This plate closes a folding quadcopter's tail from below, y 17 to 58.5, against the lower body at z 20.7 (x from the middle plane, y backwards, z from the ground). The body takes 1.7 mm screws at (±18, 31.9) and (±17.9, 51.9). Two arm roots turn on it about (±23.5, 42): 10 mm across, underside at z 18.5, with an 8 mm recess up to z 20.2. Each arm swings 120 degrees between stops in the lower body, and this plate must leave its sweep free. Notches 0.55 mm deep in each root, 2.5 degrees past the stops, mark both ends of the fold, which must hold against 8 mNm.

Above it slides the battery, underside z 20.8, with rebates outside x ±13.8 up to z 22.9; upside down it must not enter. A finger grips it from below at the tail. A belly tab, 24 mm wide, rests inside at z 16.1. Screws at (±9, 48) are driven through from below. The tail lands on this piece with up to 14 N a side, about 2 mm above ground datum. Yearly need: 200,000.

One ABS moulding does five jobs: cover, lower arm bearing, detent, battery key and feet. The floor is 1.1 mm thick at z 15.

Each arm root sits on a thrust ring with a 7.7 mm spigot, which leaves 0.3 mm in the recess. Beside it stands the detent, a tongue 1.1 mm thick with its ridge 7.2 mm from the root. Riding out of a notch bends it about 0.55 mm. That takes about 6 N, or 30 mNm at the root's 5 mm radius. With the arm on a stop, the ridge bears on the notch's 45 degree flank, 0.22 mm off its middle; with 0.1 mm of preload the tongue stays bent by 0.32 mm. That leaves 6 x 0.32 / 0.55 = 3.5 N, which holds the arm on its stop with about 17 mNm, twice the 8 mNm. The strain is 3 x 1.1 x 0.55 / (2 x 7.2²) = 1.8 per cent when riding out, and 1.0 per cent for as long as the arm rests on a stop. If creep takes over half the force, the hold falls below 8 mNm, so wear and creep need a test.

Rails from x ±14.0 to ±15.2 rise to z 22.7 inside the battery's rebates. A pack turned over has no rebates there and stops at the mouth.

The feet taper down to z 2.3 and are cored from above. A recess at y 53.5 admits the finger, and two 4.7 mm holes admit the screwdriver.

The part in CadQuery (millimetres):

```python
"""Tail plate."""

import math
import cadquery as cq

WALL, COVER_WALL = 1.0, 1.1
DRAFT = 1.0                      # degrees, on most faces along the mould's pull; the tongue and its window have 0.6 of it, a few short faces none
LEAN = math.tan(math.radians(DRAFT))
PLAY = 0.1                       # between mouldings that are fast to each other
RUN = 0.2                        # between mouldings that move
LEAD_IN = 0.3
SIDES = (1, -1)                  # left, right
FAR = 80                         # a cutter of this size reaches past any piece

BODY_SCREW_CLEAR, BODY_SCREW_WELL = 1.9, 3.7
TAIL_Y = 58.5
RECESS_Y, RECESS_X, RECESS_FLARE = 53.5, 8, 0.4            # room in the tail for a thumb above the battery and a finger below
TAIL_SCREW = (9, 48)
FLANK_X = 16.5
SKIRT_Z = 20.7
HAUNCH = [(FLANK_X, 24), (22.3, 34), (29.1, 36.8), (28.9, 43.3), (23.3, 49.5), (17.6, TAIL_Y)]
HAUNCH_POCKET = [(16.6, 34.8), (21.6, 34.8), (28.1, 37.5), (27.9, 42.9), (22.2, 49.2), (16.6, 49.2)]
REAR_STOP_Y = 47.0               # behind this the tail plate is solid, to back the arm's stop
HAUNCH_SCREWS, UNDER_SEAT_Z = [(18, 31.9), (17.9, 51.9)], 18.7
MOUTH_CHAMFER = 0.5
RAIL_X, RAIL_YS, RAIL_RAMP = 15.2, ((24, 34), (47, TAIL_Y)), 1.3                # the rails key the battery: upside down it stops at the mouth
BELLY_YS = (-29, 17)
BELLY_VENT = (1.4, 9)
TAIL_PLATE_Z, TAIL_POCKET_X = 15.0, 14.8
TAIL_FLOOR_Z = TAIL_PLATE_Z + COVER_WALL
TAIL_CORES, TAIL_CORE_D = [(16.5, 27.9), (16.7, 55.9)], 2.0             # they hollow the thick corners behind the rails
TAIL_VENTS = [(x, y) for x in (-6, -3, 0, 3, 6) for y in (27, 39)]      # middles of the slots, each of size BELLY_VENT
FOOT, FOOT_Z, FOOT_TOP, FOOT_TIP = (13.4, 40), 2.3, (4.8, 12), (3.0, 3.2)
FOOT_RAKE = (0.05, 0.17)         # outwards and backwards, for each mm down; the taper still leaves draft on every side

REAR_ROTOR = (80, 81.5)          # x, y of the left rotor, arm open
REAR_HEADING = 29                # of the left arm, from +x
REAR_PIVOT = (23.5, 42)
REAR_Z = 15.0                    # of the arm's underside
REAR_FOLD = -120                 # degrees about +z, left arm
REAR_ROOT_R = 5.0
ARM_W = 11.0
CRANK_X = -59.0
ROOT_Z = (3.5, 9.3)
SPIGOT_H = 1.5
DETENT_DEPTH, DETENT_GAP, TONGUE_T, TONGUE_L, TONGUE_SLOT = 0.55, 0.5, 1.1, 7.2, 0.9
DETENT_PRELOAD = 0.1
RIDGE_H = DETENT_GAP + DETENT_DEPTH + DETENT_PRELOAD
KEY_X = 13.8
KEY_Z = 22.9


def polar(radius, angle, about=(0, 0)):
    return about[0] + radius * math.cos(math.radians(angle)), about[1] + radius * math.sin(math.radians(angle))


def both(half):
    """A symmetric outline from its half at +x, which runs from front to back."""
    return [*half, *((-p[0], *p[1:]) for p in reversed(half) if p[0])]


def rectangle(x0, x1, y0, y1, radius=0):
    return [(x0, y0, radius), (x1, y0, radius), (x1, y1, radius), (x0, y1, radius)]


def corner_ways(corners):
    """Each corner (x, y, radius) of an anticlockwise outline, with the directions into and out of it."""
    spots = [cq.Vector(c[0], c[1], 0) for c in corners]
    return [(p, c[2] if len(c) > 2 else 0, (p - spots[k - 1]).normalized(), (spots[(k + 1) % len(spots)] - p).normalized())
            for k, (p, c) in enumerate(zip(spots, corners))]


def inset(corners, by):
    """The outline moved inwards; its round corners keep their centres while they can."""
    moved = []
    for p, radius, a, b in corner_ways(corners):
        q = p + cq.Vector(-a.y - b.y, a.x + b.x, 0) * (by / (1 + a.dot(b)))
        moved.append((q.x, q.y, radius and max(radius - math.copysign(1, a.cross(b).z) * by, 0.2)))
    return moved


def outline(corners, z=0):
    """The closed wire of an outline at height z."""
    turns, edges = [], []
    for p, radius, a, b in corner_ways(corners):
        p, half = p + cq.Vector(0, 0, z), a.getAngle(b) / 2
        leg = radius * math.tan(half)
        middle = p + (b - a).normalized() * (radius / math.cos(half) - radius) if radius else None
        turns.append((p - a * leg, middle, p + b * leg))
    for (start, middle, end), (following, _, _) in zip(turns, turns[1:] + turns[:1]):
        if middle is not None:
            edges.append(cq.Edge.makeThreePointArc(start, middle, end))
        if (following - end).Length > 1e-5:
            edges.append(cq.Edge.makeLine(end, following))
    return cq.Wire.assembleEdges(edges)


def tapered(corners, z0, z1, lean=LEAN, at=None):
    """A drafted body that narrows from z0 to z1 and has the given outline at height `at` (z0, if left out)."""
    way, at = math.copysign(lean, z1 - z0), z0 if at is None else at
    sections = [outline(inset(corners, way * (z - at)), z) for z in sorted((z0, z1))]
    return cq.Workplane(obj=cq.Solid.makeLoft(sections, True))


def across(profile, half_width=FAR):
    """A side profile (y, z), drawn out along x."""
    return cq.Workplane("YZ", origin=(-half_width, 0, 0)).polyline(profile).close().extrude(2 * half_width)


def post(spot, d, root, tip, lean=LEAN):
    """A drafted boss or core pin, d across at its tip."""
    height = abs(tip - root)
    return cq.Workplane(obj=cq.Solid.makeCone(d / 2 + lean * height, d / 2, height, cq.Vector(*spot, root), cq.Vector(0, 0, tip - root)))


def pairs(*spots):
    return [(side * x, y) for x, y in spots for side in SIDES]


def turned(point, angle, about=(0, 0)):
    x, y = point[0] - about[0], point[1] - about[1]
    return polar(math.hypot(x, y), math.degrees(math.atan2(y, x)) + angle, about)


def finger_recess(grow=0.0):
    corners = both([(RECESS_X, RECESS_Y, 2), (RECESS_X + 20 * RECESS_FLARE, RECESS_Y + 20)])
    return tapered(inset(corners, -grow), TAIL_PLATE_Z - 1, SKIRT_Z + 2, at=SKIRT_Z)


def in_product(point, fold=0):
    """Where a point of the left arm lies in plan, with the arm folded by so many degrees."""
    x, y = turned(point, REAR_HEADING)
    return turned((x + REAR_ROTOR[0], y + REAR_ROTOR[1]), fold, REAR_PIVOT)


def arm_side(edge, fold):
    """Two points on the slanted side of the left arm's root: at the round root, and at the crank."""
    pivot = turned((REAR_PIVOT[0] - REAR_ROTOR[0], REAR_PIVOT[1] - REAR_ROTOR[1]), -REAR_HEADING)
    crank = (CRANK_X, edge * ARM_W / 2)
    dx, dy = crank[0] - pivot[0], crank[1] - pivot[1]
    angle = math.degrees(math.atan2(dy, dx) + edge * math.acos(REAR_ROOT_R / math.hypot(dx, dy)))
    return [in_product(p, fold) for p in (polar(REAR_ROOT_R, angle, pivot), crank)]


def beyond(a, b, times):
    return a[0] + (b[0] - a[0]) * times, a[1] + (b[1] - a[1]) * times


def rear_slot():
    """What the left rear arm sweeps. The lower body's two slanted faces are its stops; this plate's slot is cut wider by PLAY."""
    folded, opened = arm_side(-1, REAR_FOLD), arm_side(1, 0)
    sweep = [beyond(*folded, 0.2), beyond(*folded, 2), (40, 30), (40, 62), beyond(*opened, 1.5), beyond(*opened, 0.2), REAR_PIVOT]
    points = [(x, y) for x, y, _ in inset(sweep, -PLAY)]
    return cq.Workplane("XY", origin=(0, 0, REAR_Z + ROOT_Z[0] - RUN)).polyline(points).close().extrude(FAR)


def tongue_box():
    """x from, x to, y of root, y of tip."""
    face = REAR_PIVOT[0] - REAR_ROOT_R - DETENT_GAP
    return face - TONGUE_T, face, REAR_PIVOT[1] - TONGUE_L, REAR_PIVOT[1] + 1.4


def tongue(z0, z1):
    """The detent: a springy wall, drawn relaxed, whose ridge bears on one flank of a notch in the arm's root and so presses the arm on its stop."""
    back, face, root, tip = tongue_box()
    y, crest = REAR_PIVOT[1], face + RIDGE_H
    plan = [(back, root - 1), (face, root - 1), (face, y - RIDGE_H), (crest, y, 0.25), (face, y + RIDGE_H), (face, tip), (back, tip)]
    lead_in = (
        cq.Workplane("XZ", origin=(0, FAR, 0))
        .polyline([(crest, z1 - 2 * LEAD_IN), (crest, z1 + LEAD_IN), (crest - 3 * LEAD_IN, z1 + LEAD_IN)])
        .close()
        .extrude(2 * FAR)
    )
    return tapered(plan, z0, z1, 0.6 * LEAN, at=max(z0, REAR_Z + ROOT_Z[0])).cut(lead_in)


def tongue_window():
    back, face, root, tip = tongue_box()
    corners = rectangle(back - TONGUE_SLOT, face + TONGUE_SLOT + 0.6, root, tip + TONGUE_SLOT)
    return tapered(corners, SKIRT_Z + 1, TAIL_PLATE_Z - 1, 0.6 * LEAN, at=TAIL_PLATE_Z)


def pivot_seat(floor):
    """The thrust ring and the spigot on which an arm's root turns."""
    z, r = REAR_Z + ROOT_Z[0] - PLAY / 2, REAR_ROOT_R - WALL - RUN + PLAY / 2
    top = z + SPIGOT_H
    section = [(r - WALL - LEAN * (top - floor), floor), (REAR_ROOT_R - 0.3, floor), (REAR_ROOT_R - 0.3, z), (r, z), (r, top - LEAD_IN), (r - LEAD_IN, top), (r - WALL, top)]
    return cq.Workplane("XZ").polyline(section).close().revolve(360, (0, 0, 0), (0, 1, 0)).translate((*REAR_PIVOT, 0))


def mouth_chamfer(y, z, half_width):
    """The lead-in on a rear edge of the battery bay."""
    return across([(y - MOUTH_CHAMFER - PLAY, z + PLAY), (y + 1, z + PLAY), (y + 1, z - MOUTH_CHAMFER - 1)], half_width)


def foot_body(size_top, size_tip, z0, z1):
    sections = []
    for (w, l), z in ((size_tip, z0), (size_top, z1)):
        x, y = FOOT[0] + FOOT_RAKE[0] * (z1 - z), FOOT[1] + FOOT_RAKE[1] * (z1 - z)
        sections.append(outline(rectangle(x - w / 2, x + w / 2, y - l / 2, y + l / 2, 0.35 * w), z))
    return cq.Workplane(obj=cq.Solid.makeLoft(sections, True))


def foot_core():
    return foot_body([v - 2.4 * WALL for v in FOOT_TOP], (1, 1.6), FOOT_Z + 2.5, TAIL_FLOOR_Z + 0.1)


def rail(front, back):
    top, root = KEY_Z - RUN, TAIL_PLATE_Z + WALL / 2
    ramped = [(front + RUN, root), (back - RUN, root), (back - RUN, top - RAIL_RAMP), (back - RUN - 2 * RAIL_RAMP, top), (front + 2 * RUN, top)]
    return tapered(rectangle(KEY_X + RUN, RAIL_X, front, back - 2 * RUN), root, top, at=top).intersect(across(ramped))


def mirrored(half):
    """A feature of the left side, with its twin on the right."""
    return half.mirror("YZ", union=True)


# plate, with the finger recess and the pocket under the battery
pocket = tapered(rectangle(-TAIL_POCKET_X, TAIL_POCKET_X, 0, TAIL_Y - 1.3 * WALL), SKIRT_Z + 1, TAIL_FLOOR_Z, at=SKIRT_Z)
plate = (
    tapered(both([(FLANK_X, BELLY_YS[1] + PLAY), *HAUNCH]), SKIRT_Z, TAIL_PLATE_Z)
    .cut(finger_recess())
    .cut(pocket.cut(finger_recess(1.2 * WALL)))
    .cut(mouth_chamfer(TAIL_Y, SKIRT_Z, KEY_X + RUN))
    .cut(mouth_chamfer(RECESS_Y, SKIRT_Z, RECESS_X - 2))
)
for ends in RAIL_YS:
    plate = plate.union(mirrored(rail(*ends)))
for spot in pairs(*TAIL_CORES):
    plate = plate.cut(post(spot, TAIL_CORE_D, SKIRT_Z, TAIL_FLOOR_Z))

# feet, and the haunches with the arms' pivots and detents
haunch_pocket = tapered(HAUNCH_POCKET, SKIRT_Z + 1, TAIL_FLOOR_Z, at=SKIRT_Z).intersect(
    tapered(rectangle(-FAR, FAR, 0, REAR_STOP_Y), FAR, 0, at=SKIRT_Z)
)
plate = (
    plate.union(mirrored(foot_body(FOOT_TOP, FOOT_TIP, FOOT_Z, TAIL_PLATE_Z)))
    .cut(mirrored(foot_core()))
    .cut(mirrored(haunch_pocket))
    .cut(mirrored(rear_slot()))
    .union(mirrored(pivot_seat(TAIL_FLOOR_Z - WALL / 2)))
    .cut(mirrored(tongue_window()))
    .union(mirrored(tongue(TAIL_PLATE_Z, SKIRT_Z - RUN)))
)

# screws: counterbores from below, and the clearance holes beyond
for spot in pairs(*HAUNCH_SCREWS):
    plate = plate.cut(post(spot, BODY_SCREW_WELL, TAIL_PLATE_Z - 1, UNDER_SEAT_Z))
clearance = (
    cq.Workplane("XY", origin=(0, 0, UNDER_SEAT_Z - 0.5))
    .pushPoints(pairs(*HAUNCH_SCREWS))
    .circle(BODY_SCREW_CLEAR / 2)
    .extrude(FAR)
)
driver_holes = (
    cq.Workplane("XY")
    .pushPoints(pairs(TAIL_SCREW))
    .circle((BODY_SCREW_WELL + 1) / 2)
    .extrude(TAIL_FLOOR_Z + 0.1)
)       # for the driver
vents = (
    cq.Workplane("XY", origin=(0, 0, TAIL_PLATE_Z))
    .pushPoints(TAIL_VENTS)
    .rect(*BELLY_VENT)
    .extrude(COVER_WALL)
)

result = plate.cut(clearance).cut(driver_holes).cut(vents)
```
